Between a robot's sheet cabinet and its console bezel goes a spacer that carries both screen and switches, 20 a year. The datum is the brow, where the cabinet's upright front turns back into a face 37° above horizontal, on the centre line. The screen's body, 160 × 100 mm, is centred 85 mm up that face and reaches 16 mm behind the bezel. Three switches sit 26 mm below the brow, at -87, 43 and 87 mm, with contact blocks 28 mm high that pass into the cabinet.

M4 screws come from inside the cabinet, at ±100 mm, 25 and 150 up the slope, and at ±60 mm, 48 below the brow. The cabinet is 276 mm wide. Rain must not get in behind, and the bezel is bonded on in front.

The shape is a thick band bent over the brow, with windows and blind threads: awkward to machine, too few to mould. I print it in PA12 and paint it.

The band is 248 wide and 14 thick. The thickness comes from the screws: a 2 mm gasket recess, a 9 mm hole for a brass M4 insert, and 3 mm left in front, so no screw breaks through to the weather. It reaches 56 mm below the brow and 175 up the slope.

The upper window is 188 × 146, which passes the screen's body with room for its leads. The lower one is 222 × 32, one slot for all three switches, with 2 mm above and below their contact blocks. Each window has its own recess in the back for a foam seal. The rims around the recesses meet the cabinet and stop the foam from being crushed.

The model, in CadQuery:

```python
"""Console pod, where it sits on the cabinet: x runs from the cabinet's left side, y to the rear, z up from its underside. The brow's middle lies at (138, -200, 704)."""

import math
import cadquery as cq

RIGHT = (1, 0, 0)
FRONT = (0, -1, 0)


def grid(us, vs):
    return [(u, v) for u in us for v in vs]


def pair(half, about=0):
    return (about - half, about + half)


TOWER_W = 276
SKIN = 1.5
BEND_R = 3
TOWER_FRONT, BROW = -200, 704
SLOPE = 37
SLOPE_COS, SLOPE_SIN = math.cos(math.radians(SLOPE)), math.sin(math.radians(SLOPE))
MIDDLE = TOWER_W / 2
FOAM_SET = 2
POD_T = 14
POD_W = 248
POD_RIM = 13
CONSOLE_DROP = 60
CONSOLE_RUN = 179
SCREEN_S = 85
POD_BOLTS, STRIP_BOLTS, POD_LIP = grid(pair(100), (25, 150)), grid(pair(60), [656]), 2  # a straight key reaches the screws through the opening in the cabinet's back; the lip limits the gaskets' squeeze
SCREEN_WINDOW, SCREEN_RECESS, BUTTON_RECESS = (188, 146), (*pair(108), 3, 169), (*pair(POD_W / 2 - POD_LIP), 650, 701)
BUTTON_Z = 678
BUTTON_WINDOW = (POD_W - 2 * POD_RIM, 32)

SLOPE_FACE = cq.Plane(origin=(MIDDLE, TOWER_FRONT, BROW), xDir=RIGHT, normal=(0, -SLOPE_SIN, SLOPE_COS))
TOWER_FACE = cq.Plane(origin=(MIDDLE, TOWER_FRONT, 0), xDir=RIGHT, normal=FRONT)


def window(face, middle, size, r, depth):
    """A block with rounded corners that stands on a face."""
    rounded = cq.Sketch().rect(*size).vertices().fillet(r)
    return cq.Workplane(face).center(*middle).placeSketch(rounded).extrude(depth)


def console_band(t, short, r):
    """A plate that follows the brow."""
    bottom = BROW - CONSOLE_DROP + short
    run = CONSOLE_RUN - short
    end = (TOWER_FRONT + run * SLOPE_COS, BROW + run * SLOPE_SIN)
    inner = (TOWER_FRONT, BROW)
    outer = (TOWER_FRONT - t, BROW + t * math.tan(math.radians((90 - SLOPE) / 2)))
    return (
        cq.Workplane("YZ", origin=(MIDDLE, 0, 0))
        .polyline([
            (TOWER_FRONT - t, bottom),
            outer,
            (end[0] - t * SLOPE_SIN, end[1] + t * SLOPE_COS),
            end,
            inner,
            (TOWER_FRONT, bottom),
        ])
        .close()
        .extrude(POD_W / 2, both=True)
        .edges(cq.selectors.NearestToPointSelector((MIDDLE, *outer)))
        .fillet(r + 2)
        .edges(cq.selectors.NearestToPointSelector((MIDDLE, *inner)))
        .fillet(r)
    )


pod = console_band(POD_T, 4, BEND_R + SKIN)
for face, middle, size, recess, bolts in (
    (SLOPE_FACE, SCREEN_S, SCREEN_WINDOW, SCREEN_RECESS, POD_BOLTS),
    (TOWER_FACE, BUTTON_Z, BUTTON_WINDOW, BUTTON_RECESS, STRIP_BOLTS),
):
    x0, x1, y0, y1 = recess
    pod = (
        pod.cut(window(face, (0, middle), size, 4, POD_T))
        .cut(window(face, ((x0 + x1) / 2, (y0 + y1) / 2), (x1 - x0, y1 - y0), 3, FOAM_SET))
        .cut(cq.Workplane(face).workplane(offset=FOAM_SET).pushPoints(bolts).circle(5 / 2).extrude(9))
    )

result = pod
```
